- Joins the top cover of a compressor cabinet to its front, rear and side panels, one strip along each side.
- Datum: the cabinet's rear face and the row of panel screws; all panels' inner faces lie in one plane.
- M5 screws come from outside at 17, 63, 452 and 479 from the rear face. The first belongs to the rear panel, the last to the front panel, the others to the side panel.
- The cover's side flange runs from 28.4 to 469.6. It is flat from 6 to 22 above the row.
- Rear and front panels' inner faces: 1.5 and 498.5.
- Posts in this plane end 11.5 below the row. Ends of cross members come within 2.5 of the panels' inner plane.
- Load: a bump can press a cross member against the strip with 300 N.
- Nobody can reach behind to hold a nut. Indoor air; 2,400 a year.

The cover's own flange ends short of the first and last screws and above the whole row. A separate flat strip reaches all four, so one row of screws ties four panels together and the cover's top needs none.

The strip is DC01, laser cut, 482 × 30 × 2, with no bends. It is welded inside the cover's flange and coated with it. It laps the flange by 15 in height, and runs 20.4 past each end of the cover to get behind the front and rear panels.

It ends 9 below the screw row, which leaves 2.5 to the post tops. Its thickness of 2 holds press nuts and still leaves 0.5 to the cross members. When a bump takes up that 0.5, the push goes into the cover and the panels.

The four holes are plain, 6.4 across, for M5 press nuts. These can be pressed in from either face, so the same blank serves left and right.

The model, in CadQuery:

```python
"""Cover strip. Takes the top row of panel screws. Lies flat, with its row of nuts on the x axis."""

import cadquery as cq

CLINCH = {
    3: dict(hole=4.2, d=6.3, high=1.5, shank=0.9),
    4: dict(hole=5.4, d=7.9, high=2, shank=0.9),
    5: dict(hole=6.4, d=8.7, high=2, shank=0.9),
}
SCREW_TOP = 605
REAR_SCREW_Y, SIDE_SCREW_Y, FRONT_SCREW_Y = 17, (63, 452), 479
SCREW_ROW_Y = (REAR_SCREW_Y, *SIDE_SCREW_Y, FRONT_SCREW_Y)
STRIP = dict(start=8, end=490, low=596, high=626)  # spot-welded inside the top cover's flanges
FRAME_T = 2

result = (
    cq.Workplane("XY", origin=(STRIP["start"], STRIP["low"] - SCREW_TOP, 0))
    .box(STRIP["end"] - STRIP["start"], STRIP["high"] - STRIP["low"], FRAME_T, centered=False)
    .cut(
        cq.Workplane("XY")
        .pushPoints([(y, 0) for y in SCREW_ROW_Y])
        .circle(CLINCH[5]["hole"] / 2)
        .extrude(FRAME_T)
    )
)
```
